The first gear of a small toy drive goes on the motor's shaft and turns a nylon crown wheel at right angles to it. Measure from the motor's front face along the shaft.

The shaft is 0.8 mm across, knurled, and stands out 3 mm. The crown wheel has 32 teeth to suit module 0.3 and 20 degrees. They stand between 1.15 and 1.9 mm from the motor's face and are 0.7 mm high. The face that they grow from is 1.8 mm from the shaft's axis.

I want a reduction of at least 3.3 to 1 here. The motor reaches 30,000 rpm and gives 0.45 mN m when stalled. Each toy has two such motors, so we need 200,000 a year, running in a closed, greased case.

Nine teeth give 32/9 = 3.56 to 1. With the same tooth form, ten would have a tip radius of 1.86 mm and foul the crown wheel's face at 1.8. Nine reach 1.71 and clear it by 0.09 mm.

The profile is shifted outward by 0.35 module, which thickens the teeth at the root. The root radius of 1.05 mm still clears the crown's tooth tips by 0.05 mm, and leaves about 0.65 mm of wall round the shaft.

Stalled, the teeth carry 0.45/1.35 = 0.33 N, so plastic is strong enough. I choose acetal, injection moulded, to run against the nylon wheel. The bore is 0.012 mm under the shaft's size and grips its knurl, with a lead-in at the motor's end. The pinion runs from 0.4 to 2.8 mm, past both ends of the crown's teeth, so its exact place on the shaft doesn't matter.

The model, in build123d:

```python
"""Motor pinion."""

import math
from build123d import *

DRAFT = 1
MODULE, BACKLASH, SHIFT = 0.3, 0.06, 0.35
PINION_ADDENDUM, WHEEL_ADDENDUM, DEDENDUM = 0.85, 1.15, 1.35  # in modules: long teeth stay in mesh on moulded centres
MOTOR_TEETH = 9
MOTOR_SHAFT_D = 0.8
PINION_FIT = 0.012
MOTOR_PINION = (0.4, 2.8)
LEAN = math.tan(math.radians(DRAFT))


def stud(at, d, z0, z1, lean=LEAN / 2):
    """A round boss or core pin, d across at z0 and growing with its draft toward z1."""
    h, plane = abs(z1 - z0), Plane((*at, z0), x_dir=(1, 0, 0), z_dir=(0, 0, z1 - z0))
    return Solid.make_cone(d / 2, d / 2 + lean * h, h, plane) if lean else Solid.make_cylinder(d / 2, h, plane)


def gear_face(teeth, shift):
    """Involute teeth of 20 degrees, one of them on the x axis."""
    r, angle = MODULE * teeth / 2, math.radians(20)
    base, root, tip = r * math.cos(angle), r - MODULE * (DEDENDUM - shift), r + MODULE * ((PINION_ADDENDUM if shift > 0 else WHEEL_ADDENDUM) + shift)
    involute = lambda a: math.tan(a) - a
    half = lambda q: (math.pi / 2 + 2 * shift * math.tan(angle)) / teeth - BACKLASH / 4 / r + involute(angle) - involute(math.acos(min(1, base / q)))
    at = lambda k, q, way: (q * math.cos(2 * math.pi * k / teeth + way * half(q)), q * math.sin(2 * math.pi * k / teeth + way * half(q)))
    flank = [base, base + 0.4 * (tip - base), tip]
    edges = []
    for k in range(teeth):
        edges += [Edge.make_line(at(k, root, -1), at(k, base, -1)), Edge.make_three_point_arc(*(at(k, q, -1) for q in flank)), Edge.make_line(at(k, tip, -1), at(k, tip, 1)),
                  Edge.make_three_point_arc(*(at(k, q, 1) for q in flank[::-1])), Edge.make_line(at(k, base, 1), at(k, root, 1)), Edge.make_line(at(k, root, 1), at(k + 1, root, -1))]
    return Face(Wire(edges))


def teeth_between(teeth, shift, z0, z1):
    return Solid.extrude(gear_face(teeth, shift).moved(Pos(0, 0, z0)), (0, 0, z1 - z0))


def bore(d, z0, z1, lead=0.15):
    """A hole with a lead-in at z0."""
    way = math.copysign(1, z1 - z0)
    return stud((0, 0), d, z0, z1, 0).fuse(stud((0, 0), d + 2 * lead, z0, z0 + (lead + 0.05) * way, -1))


with BuildPart() as pinion:
    add(teeth_between(MOTOR_TEETH, SHIFT, *MOTOR_PINION))
    add(bore(MOTOR_SHAFT_D - PINION_FIT, *MOTOR_PINION), mode=Mode.SUBTRACT)

result = pinion.part
```
